- Closes the back of a small motor, carries its rear bearing and holds an angle sensor true to the shaft.
- Datum: the front face, depths toward the rear.
- Stator: 27.5 round, enters 1.2 deep, with a key 11.5 wide reaching 13.9 from the axis at 180°.
- Circuit board: 24.4 round, its back at depth 7.2. The stator's insulator, on which it sits, is 25.3 round and reaches depth 6.4. Three 1.3 mm leads leave at 0°, near depth 11.5, through a rubber lead guide 7 wide that fills its slot to depth 12.7.
- Bearing: 13 outside, depth 10.4 to 14.4, free to slide; behind it a wave washer (5.5 N), a shim and a 13 x 1 circlip, all fitted after closing.
- Sensor: 20 round, front face at depth 17.5, rim 1.6 thick, turned to its zero and then clamped by four M2 screws on a 24.6 circle. One more M2 for earth.
- Four M2 tie screws on a 32.5 circle at 45°, heads at the rear, 3.8 across on 4.4 washers.
- Room: 42 mm round. 10,000 needed yearly.

Three things must share an axis here: stator, bearing and sensor. Spigot, bearing seat and sensor recess are therefore bored in one chucking, in an A380 die casting that brings its pocket, corner notches and lead slot with it.

The bearing seat runs right through, so washer, shim and circlip go in from behind on the closed motor. The seat has 0.01 mm of play, and the bearing can follow its washer.

The housing is 19 mm long. The recess is 1.5 mm deep for a 1.6 mm rim, so the rim stands 0.1 proud and the clamps always press on it. Their tapped holes end 0.7 mm above the pocket.

The tie screws' heads sit in notches 3.5 mm deep, below the rear face. At the flats the spigot would be 0.23 mm thick, so it is cut away over 11.6 mm, which also makes room for the key. The lead slot opens to the front and slides over leads that are already soldered.

The part in CadQuery (millimetres):

```python
"""Rear housing."""

import math
import cadquery as cq

SQUARE, CORNER_D, BLEND_R = 28, 36.8, 2  # across flats and corners, beside the stator; the blend between them
DRAFT = 0.5  # of the flats, degrees
CORE_DRAFT = 2
LEAD_IN, EDGE_BREAK = 0.3, 0.3
SPIGOT_DEPTH, SPIGOT_PLAY, SPIGOT_GAP = 1.2, 0.04, 11.6  # the spigot is cut away over each flat
TIE_PCD, TIE_ANGLE, TIE_SCREWS = 32.5, 45, 4
M2 = (2, 0.4)
M2_CLEAR = 2.2
TAP_RUN_OUT = 3  # pitches drilled beyond a thread
FRONT_L = 38
FLANGE_D = 37.5
REAR_BEARING = (5, 13, 4, 7.6)  # 695
REAR_SEAT_PLAY = 0.01  # the rear bearing slides under its wave washer
CIRCLIP_GROOVE_D = 13.6
CIRCLIP_GROOVE_W = 1.1
STATOR_D, STACK_L = 27.5, 14
STACK_Z = FRONT_L - SPIGOT_DEPTH
STACK_END_Z = STACK_Z + STACK_L
REAR_Z, REAR_L = STACK_END_Z - SPIGOT_DEPTH, 19
REAR_END_Z = REAR_Z + REAR_L
NOTCH_DEPTH, NOTCH_R = 3.5, 2.8
POCKET_D, POCKET_DEPTH, POCKET_DRAFT, POCKET_R = 25.8, 13, 1, 1
BOSS_D, BOSS_DEPTH, CIRCLIP_DEPTH = 17, 10, 16.7  # the bearing's seat runs through, so washer and shim go in from behind
POWER_SLOT_W, POWER_SLOT_DEPTH = 7, 12.7  # under the lead guide
CLAMP_PCD, CLAMP_ANGLE, CLAMPS, EARTH_ANGLE = 24.6, -22.5, 4, 22.5
CLAMP_THREAD_L = 3.8
RESOLVER_D = 20
RESOLVER_RIM = 1.6
RIM_PROUD = 0.1
RESOLVER_Z = REAR_END_Z - RESOLVER_RIM + RIM_PROUD


def slope(angle):
    return math.tan(math.radians(angle))


def polar(r, angle):
    return r * math.cos(math.radians(angle)), r * math.sin(math.radians(angle))


def turned(points):
    """A turned shape about the z axis, from (radius, z) points."""
    return cq.Workplane("XZ").polyline(points).close().revolve(360, (0, 0, 0), (0, 1, 0))


def drill_depth(thread, length):
    """To the point of the tap drill."""
    d, pitch = thread
    return length + TAP_RUN_OUT * pitch + (d - pitch) / 2 / slope(70)


def tapped_hole(thread, length):
    """What drill and tap take out, from z = 0 downward."""
    d, pitch = thread
    core = (d - pitch) / 2
    return turned([(0, 0), (d / 2, 0), (d / 2, -length), (core, -length), (core, -length - TAP_RUN_OUT * pitch), (0, -drill_depth(thread, length))])


def barrel(length):
    """The square body with bevelled, blended corners, narrowing from z = 0 by its draft."""
    square = (
        cq.Sketch()
        .rect(SQUARE, SQUARE)
        .circle(CORNER_D / 2, mode="i")
        .vertices()
        .fillet(BLEND_R)
    )
    return cq.Workplane("XY").placeSketch(square).extrude(length, taper=DRAFT)


def lead_slot(width, closed_z, open_z, start=9, reach=7):
    """A cast slot through the +x wall, round at closed_z and widening toward open_z."""
    way = 1 if open_z > closed_z else -1
    mouth = width / 2 + abs(open_z - closed_z) * slope(POCKET_DRAFT)
    return (
        cq.Workplane("YZ", origin=(start, 0, 0))
        .polyline([(-width / 2, closed_z), (width / 2, closed_z), (mouth, open_z + way * 2), (-mouth, open_z + way * 2)])
        .close()
        .extrude(reach)
        .edges("|X and " + ("<Z" if way > 0 else ">Z"))
        .fillet(1.5)
    )


def spigot_gaps(face_z, way):
    """Takes the spigot's thin wall away over the four flats, along way from a housing's face, and breaks the lugs' edges."""
    side = [(SPIGOT_GAP / 2 + EDGE_BREAK, face_z), (SPIGOT_GAP / 2, face_z + way * EDGE_BREAK), (SPIGOT_GAP / 2, face_z + way * SPIGOT_DEPTH)]
    points = side + [(-x, z) for x, z in reversed(side)]
    gap = cq.Workplane("XZ").polyline(points).close().extrude(FLANGE_D / 2, both=True)
    return gap.union(gap.rotate((0, 0, 0), (0, 0, 1), 90))


SPIGOT_R = (STATOR_D + SPIGOT_PLAY) / 2


def screw_notches():
    """The four cast corner notches for the tie screws' heads, up to the rear face."""
    side = polar(TIE_PCD / 2, TIE_ANGLE)[0] - NOTCH_R
    spacing = 2 * side + 12
    corners = (
        cq.Sketch()
        .rarray(spacing, spacing, 2, 2)
        .rect(12, 12)
        .reset()
        .vertices()
        .fillet(NOTCH_R)
    )
    return (
        cq.Workplane("XY", origin=(0, 0, REAR_L - NOTCH_DEPTH))
        .placeSketch(corners)
        .extrude(NOTCH_DEPTH, taper=-CORE_DRAFT)
    )


def pocket_radius(depth):
    return POCKET_D / 2 - (depth - SPIGOT_DEPTH) * slope(POCKET_DRAFT)


REAR_POCKET = [(pocket_radius(POCKET_DEPTH), POCKET_DEPTH), (BOSS_D / 2 + (POCKET_DEPTH - BOSS_DEPTH) * slope(2 * CORE_DRAFT), POCKET_DEPTH), (BOSS_D / 2, BOSS_DEPTH)]
REAR_SEAT_R = (REAR_BEARING[1] + REAR_SEAT_PLAY) / 2
RECESS_DEPTH = RESOLVER_Z - REAR_Z
REAR_SPIGOT = [(SPIGOT_R + LEAD_IN, 0), (SPIGOT_R, LEAD_IN), (SPIGOT_R, SPIGOT_DEPTH), (POCKET_D / 2, SPIGOT_DEPTH)]
REAR_SEAT = [(REAR_SEAT_R + LEAD_IN, BOSS_DEPTH), (REAR_SEAT_R, BOSS_DEPTH + LEAD_IN), (REAR_SEAT_R, RECESS_DEPTH)]
REAR_RECESS = [(RESOLVER_D / 2 + LEAD_IN, REAR_L), (RESOLVER_D / 2, REAR_L - LEAD_IN), (RESOLVER_D / 2, RECESS_DEPTH)]
REAR_TAPS = [CLAMP_ANGLE + k * 360 / CLAMPS for k in range(CLAMPS)] + [EARTH_ANGLE]

room = (
    turned([(0, 0), *REAR_SPIGOT, *REAR_POCKET, *REAR_SEAT, *REAR_RECESS[::-1], (0, REAR_L)])
    .edges("%CIRCLE")
    .filter(lambda e: abs(e.Center().z - POCKET_DEPTH) < 0.01)
    .fillet(POCKET_R)
)
circlip_groove = (
    cq.Workplane("XY", origin=(0, 0, CIRCLIP_DEPTH - CIRCLIP_GROOVE_W))
    .circle(CIRCLIP_GROOVE_D / 2)
    .extrude(CIRCLIP_GROOVE_W)
)
tie_holes = (
    cq.Workplane("XY")
    .polarArray(TIE_PCD / 2, TIE_ANGLE, 360, TIE_SCREWS)
    .circle(M2_CLEAR / 2)
    .extrude(REAR_L)
)

housing = (
    barrel(REAR_L)
    .faces("<Z")
    .edges()
    .chamfer(EDGE_BREAK)
    .cut(room)
    .cut(circlip_groove)
    .cut(screw_notches())
    .cut(lead_slot(POWER_SLOT_W, POWER_SLOT_DEPTH, 0))
    .cut(spigot_gaps(0, 1))
    .cut(tie_holes)
)
for angle in REAR_TAPS:
    housing = housing.cut(tapped_hole(M2, CLAMP_THREAD_L).translate((*polar(CLAMP_PCD / 2, angle), REAR_L)))

result = housing
```
